Design the barrel of a small air cylinder, 20,000 a year, in which a 25 mm piston seal slides at up to 1.0 MPa (proof 1.5 MPa). Y runs from the front face along the bore; X and Z are measured from the axis.

A front plug and a rear cover spigot each fill 11 mm of the ends. Both have a 25.85 mm flange to 6.1 mm deep, then a 30° cone to 24.9 mm, with an O-ring beyond. A DIN 472 26 x 1.2 circlip holds the plug, its outer side at Y 2.2. The cover lies on the rear face at Y 59, with M3 screws at (-5.5, 16) and (5.5, -16) and a 3 mm pin at (3, 16).

M5 bolts pass at (-14, 14) and (14, -14) from either end, heads sunk in the barrel's front or in the cover. M5 air fittings enter the +X side at Y 11 and 48. A switch rail sits 16 mm from the axis, facing the -X, -Z corner, on M2 screws at Y 5.1 and 53.9. Either end takes 4.6 kN blows. The section must fit a 45 mm square.

The outline and the bore run along one axis, so I saw the barrel from a hollow 6063 extrusion, 40 mm square with one corner cut back for the rail. At 20,000 a year the die pays. The bore is honed and hard anodised, and the seal runs on it directly.

Each end opens to a 26 mm seat, 6.3 mm deep, with a 30° cone down to the bore, so the O-rings slide in without being cut. The rail face leaves a 3.5 mm wall over the bore: 1.5 × 12.5 / 3.5 = 5.4 MPa at proof pressure. The circlip groove is 27.2 mm across. Its flank has 50 mm², so a 4.6 kN blow gives about 92 MPa.

Each port narrows to a 1.5 mm drilling at the very end of the chamber, where the piston seal never passes in service. The rail's M2 holes break into the seats outside the O-rings, so they carry no air. Bolt heads sink into 9 mm counterbores, 7 mm deep.

The model, in CadQuery:

```python
"""Tube. Origin: middle of the front face."""

import math
import cadquery as cq

BORE = 25
STROKE = 20
EDGE = 0.3  # lead-in and broken edge
SEAL_LEAD = 30  # degrees to the axis, on everything that a seal has to pass
DRILL_POINT = 140  # degrees
M2 = (2, 0.4, 1.6)
M3 = (3, 0.5, 2.5)
M5 = (5, 0.8, 4.2)
SIDE = 40
CORNER_D = 52  # the long edges are trimmed to this circle
RAIL_FACE = 16  # from the axis; one corner is cut back so that a switch comes near the magnet
RAIL_ANGLE = 225  # from +X toward +Z: the lower left corner
END_DEPTH = 11  # collar and spigot each fill this much of the tube
TUBE_L = 39 + STROKE
SEAT_D = 26
SEAT_DEPTH = 6.3
SEAT_MOUTH = 0.4
TUBE_EDGE = 0.2  # broken edge round both end faces
STEP_L = (SEAT_D - BORE) / 2 / math.tan(math.radians(SEAL_LEAD))  # cone from the seat down to the bore
CLIP_Y = 2.2
CLIP_GROOVE_D = 27.2  # DIN 472 groove for a 26 bore
CLIP_GROOVE_W = 1.3
BOLT_SQUARE = 28
BOLT_HOLE_D = 5.5
BOLT_HEAD_D = 9
BOLT_HEAD_DEPTH = 7
BOLT_MOUTH_D = 9.4
BOLT_EXIT_D = BOLT_HOLE_D + 2 * EDGE
BOLT_SPOTS = [(side * BOLT_SQUARE / 2, -side * BOLT_SQUARE / 2) for side in (-1, 1)]  # (x, z)
PORT_YS = (END_DEPTH, TUBE_L - END_DEPTH)
PORT_MOUTH_D = 5.6
PORT_THREAD_DEPTH = 5
PORT_DRILL_DEPTH = 6.3  # flat-bottomed
ORIFICE_D = 1.5
SCREW_SPOTS = [(side * 5.5, -side * 16) for side in (-1, 1)]
SCREW_THREAD_DEPTH = 9
SCREW_DRILL_DEPTH = 10.5
PIN_SPOT = (3, 16)  # a cover that is turned half round stands on the pin and can't seat
PIN_D = 3  # ISO 8752 spring pin, in a drilled hole of its nominal size
PIN_DEPTH = 7  # it is driven to the floor of its hole
RAIL_SCREW_Y = 5.1  # from each end of the tube: outside the gaskets, so the holes carry no air
RAIL_SCREW_YS = (RAIL_SCREW_Y, TUBE_L - RAIL_SCREW_Y)
RAIL_WAY = (math.cos(math.radians(RAIL_ANGLE)), 0, math.sin(math.radians(RAIL_ANGLE)))


def turned(outline, plane="XY"):
    """A solid of revolution about the plane's y axis, from its (radius, y) outline."""
    return cq.Workplane(plane).polyline(outline).close().revolve(360, (0, 0), (0, 1))


def point_length(d, angle=DRILL_POINT):
    """Length of a drill's point."""
    return d / 2 / math.tan(math.radians(angle / 2))


def hole(at, way, mouth_d, steps, pointed=False):
    """A hole with a 90 degree mouth and (diameter, depth) steps; the last may end in the drill's point."""
    top = (mouth_d - steps[0][0]) / 2
    outline = [(0, 0), (mouth_d / 2, 0)]
    for d, depth in steps:
        outline += [(d / 2, top), (d / 2, depth)]
        top = depth
    outline.append((0, top + pointed * point_length(steps[-1][0])))
    return turned(outline, "XZ").val().moved(cq.Plane(origin=at, normal=way).location)


TUBE_MOUTH = [(SEAT_D / 2 + SEAT_MOUTH, 0), (SEAT_D / 2, SEAT_MOUTH), (SEAT_D / 2, SEAT_DEPTH), (BORE / 2, SEAT_DEPTH + STEP_L)]

rail_corner = (
    cq.Workplane("XY")
    .box(SIDE, TUBE_L, SIDE, centered=(False, False, True))
    .translate((RAIL_FACE, 0, 0))
    .rotate((0, 0, 0), (0, 1, 0), -RAIL_ANGLE)
)
tube = (
    cq.Workplane("XZ")
    .rect(SIDE, SIDE)
    .extrude(-TUBE_L)
    .intersect(cq.Workplane("XZ").circle(CORNER_D / 2).extrude(-TUBE_L))
    .cut(rail_corner)
    .faces("<Y or >Y")
    .edges()
    .chamfer(TUBE_EDGE)
)

# Bore, with a stepped seat at each end
tube = tube.cut(turned([(0, 0), *TUBE_MOUTH, *[(r, TUBE_L - y) for r, y in reversed(TUBE_MOUTH)], (0, TUBE_L)]))
tube = tube.cut(cq.Workplane("XZ", origin=(0, CLIP_Y, 0)).circle(CLIP_GROOVE_D / 2).extrude(-CLIP_GROOVE_W))

# Mounting holes: counterbored in front, plain behind, where they back the cover under a bolt's head
for x, z in BOLT_SPOTS:
    steps = [(BOLT_HEAD_D, BOLT_HEAD_DEPTH), (BOLT_HOLE_D, TUBE_L / 2)]
    tube = tube.cut(hole((x, 0, z), (0, 1, 0), BOLT_MOUTH_D, steps))
    tube = tube.cut(hole((x, TUBE_L, z), (0, -1, 0), BOLT_EXIT_D, steps[1:]))

for y in PORT_YS:
    steps = [(M5[0], PORT_THREAD_DEPTH), (M5[2], PORT_DRILL_DEPTH), (ORIFICE_D, SIDE / 2)]
    tube = tube.cut(hole((SIDE / 2, y, 0), (-1, 0, 0), PORT_MOUTH_D, steps))

# Cover screws and clocking pin
for x, z in SCREW_SPOTS:
    steps = [(M3[0], SCREW_THREAD_DEPTH), (M3[2], SCREW_DRILL_DEPTH)]
    tube = tube.cut(hole((x, TUBE_L, z), (0, -1, 0), M3[0] + 2 * EDGE, steps, pointed=True))
x, z = PIN_SPOT
tube = tube.cut(hole((x, TUBE_L, z), (0, -1, 0), PIN_D + 2 * EDGE, [(PIN_D, PIN_DEPTH)], pointed=True))

# Rail screws
for y in RAIL_SCREW_YS:
    at = (RAIL_WAY[0] * RAIL_FACE, y, RAIL_WAY[2] * RAIL_FACE)
    tube = tube.cut(hole(at, (-RAIL_WAY[0], 0, -RAIL_WAY[2]), M2[0] + EDGE, [(M2[0], RAIL_FACE)]))

result = tube
```
